- Carries a small drone's pusher propeller on its motor shaft, and lets the propeller tip aside when it strikes the ground.
- Datum: the end face of the turning motor bell.
- Shaft: 3 mm, plain, standing out 10 mm.
- Propeller: bore 6, hub 12.5 across and 7.5 thick. Its seat is 8 mm from the datum.
- Two rubber bands, cord 1.5, run over the hub and hold it on. They need an anchor on either side, with room for both cords.
- 0.1 N m peak torque, at about 11,500 rpm; thrust presses the propeller on its seat.
- Must run true, and come off the shaft for service.
- Rain and grit.
- 1,500 a year.

Running true at 11,500 rpm asks for bore, seat and spigot on one axis. I turn the part from 6061-T6 bar and ream the bore in the same chucking.

The body is 12 mm across and 7.5 long, and stands 0.5 clear of the motor bell. Two M2.5 screws, opposite each other so that they balance, clamp the shaft from the sides. With a friction of 0.15, holding 0.1 N m takes about 220 N from each, which such a screw gives easily.

The same screws are the bands' anchors. At 8 mm long they leave 3.5 mm between body and head, enough for two cords of 1.5.

The spigot centres the propeller on a land of 5.9, only 0.9 high. Above it a cone narrows to 4.8 at the tip, so a blade that strikes can rock the hub off against the bands.

The part in OpenSCAD (millimetres):

```openscad
// Propeller adapter. Stands on z = 0; the propeller lies on its shoulder. Two cross screws clamp the shaft and anchor the bands.

$fn = 96;

SHAFT_D = 3;
ADAPTER_D = 12;
ADAPTER_L = 7.5;
SPIGOT_D = 6;
SPIGOT_L = 3;
ADAPTER_SCREW_AT = 3.5;
ADAPTER_SCREW_D = 2.5;
ADAPTER_BREAK = 0.3;
BORE_BREAK = 0.2;  // at the spigot's tip
SPIGOT_PLAY = 0.1;
// a short land centres the propeller, and the cone lets it tip aside on landing
SPIGOT_LAND = 0.9;
SPIGOT_TIP_D = 4.8;
eps = 0.01;

module turned_body() {
    r = ADAPTER_D / 2;
    land = (SPIGOT_D - SPIGOT_PLAY) / 2;
    bore = SHAFT_D / 2 + 0.01;
    top = ADAPTER_L + SPIGOT_L;

    rotate_extrude()
        polygon([
            [bore + ADAPTER_BREAK, 0],
            [r - ADAPTER_BREAK, 0],
            [r, ADAPTER_BREAK],
            [r, ADAPTER_L - ADAPTER_BREAK],
            [r - ADAPTER_BREAK, ADAPTER_L],
            [land, ADAPTER_L],
            [land, ADAPTER_L + SPIGOT_LAND],
            [SPIGOT_TIP_D / 2, top],
            [bore + BORE_BREAK, top],
            [bore, top - BORE_BREAK],
            [bore, ADAPTER_BREAK]
        ]);
}

module adapter() {
    difference() {
        turned_body();
        translate([0, 0, ADAPTER_SCREW_AT])
            rotate([90, 0, 0])
                cylinder(d = ADAPTER_SCREW_D, h = ADAPTER_D + 2 * eps, center = true);
    }
}

adapter();
```
